A drone's hub needs a roof that carries load and still lets a mechanic reach the electronics. Measure from the hub's centre, X forward, in mm.
- Arms lie at 30° and every 60°. Their clamps are bolted through with M3 at radius 112 and 167, 18 either side of each arm.
- Lift presses this plate inward with 1.4 kN at every arm.
- A 138 mm circuit board must pass through the roof.
- The hatch cover is a hexagon, 214 across flats that face the arms. It seals on this plate and is held by six M3 clinch nuts on a 230 circle, from 0°.
- Side walls end under the plate, their outer faces 157.5 from the centre at 0° and every 60°.
- Two battery sockets, 14 x 30 (long side along Y), at (-135, ±24), each with M2.5 screws 38 apart along Y.
- Grommets for 8 mm holes at (136.5, ±47.6).

200 a year, used outdoors.

The opening decides this plate. I make it a hexagon, 192 mm across flats, parallel to the cover's edge. That passes the 138 mm board with room for hands and leaves an 11 mm land for the seal. Its corners have a 25 mm radius, which keeps metal around the cover's nuts.

What remains is a ring, and each side of it carries about 1.4 kN. It is narrowest beside a battery socket, with some 40 mm of metal. At 2 mm thick that gives 17 MPa in direct compression, with bending to add, so 2 mm of 6061-T6 is ample.

The outer hexagon has its corners on the arms, 185 mm out before rounding by 8 mm, and overhangs the walls by 2.7 mm. Socket openings have 0.2 mm of play all round. Everything is a through cut, so the laser does it in one go.

CAD program (CadQuery, mm):

```python
"""Upper plate."""

import math
import cadquery as cq

ARM_ANGLES = [30, 90, 150, 210, 270, 330]
M25_CLEAR = 2.9
M3_CLEAR = 3.4
CLINCH_HOLE = 4.2
HUB_R = 185
HUB_CORNER = 8
PLATE = 2
CLAMP_RS = (112, 167)
CLAMP_BOLT = 18
HATCH = (96, 25)
TRAY_PCD = 230
LEAD_HOLE = 8
MAST_LEAD_AT = (142, 27)
PLUG_AT = (-135, 24)
PLUG_BODY = (14, 30)
PLUG_SCREWS = 38


def sin(degrees):
    return math.sin(math.radians(degrees))


def cos(degrees):
    return math.cos(math.radians(degrees))


def polar(r, degrees, across=0):
    return r * cos(degrees) - across * sin(degrees), r * sin(degrees) + across * cos(degrees)


def ring_of(count, pcd, start=0):
    return [polar(pcd / 2, start + 360 * k / count) for k in range(count)]


MAST_ARMS = [0, 5]
WALL_ANGLES = [a + 30 for a in ARM_ANGLES]
CLAMP_HOLES = [(k, r, s) for k in range(6) for r in CLAMP_RS for s in (CLAMP_BOLT, -CLAMP_BOLT)]
PLUG_PLACES = [(PLUG_AT[0], s * PLUG_AT[1]) for s in (1, -1)]
PLUG_HOLES = [(x, y + s * PLUG_SCREWS / 2) for x, y in PLUG_PLACES for s in (1, -1)]
MAST_LEADS = [polar(MAST_LEAD_AT[0], ARM_ANGLES[k], s * MAST_LEAD_AT[1]) for k, s in zip(MAST_ARMS, (-1, 1))]
TRAY_HOLES = ring_of(6, TRAY_PCD)


def hub():
    return (
        cq.Workplane("XY")
        .polyline([polar(HUB_R, a) for a in ARM_ANGLES])
        .close()
        .extrude(PLATE)
        .edges("|Z")
        .fillet(HUB_CORNER)
    )


def hatch(flat, corner):
    """A hexagon whose flats face the arms."""
    return (
        cq.Workplane("XY")
        .polyline([polar(flat / cos(30), a) for a in WALL_ANGLES])
        .close()
        .extrude(PLATE)
        .edges("|Z")
        .fillet(corner)
    )


plugs = (
    cq.Workplane("XY")
    .pushPoints(PLUG_PLACES)
    .rect(PLUG_BODY[0] + 0.4, PLUG_BODY[1] + 0.4)
    .extrude(PLATE)
    .edges("|Z")
    .fillet(1.5)
)

plate = (
    hub()
    .cut(hatch(*HATCH))
    .cut(plugs)
    .faces(">Z")
    .workplane(origin=(0, 0, PLATE))
    .pushPoints([polar(r, ARM_ANGLES[k], s) for k, r, s in CLAMP_HOLES])
    .hole(M3_CLEAR)
    .pushPoints(TRAY_HOLES)
    .hole(CLINCH_HOLE)
    .pushPoints(PLUG_HOLES)
    .hole(M25_CLEAR)
    .pushPoints(MAST_LEADS)
    .hole(LEAD_HOLE)
)

result = plate
```
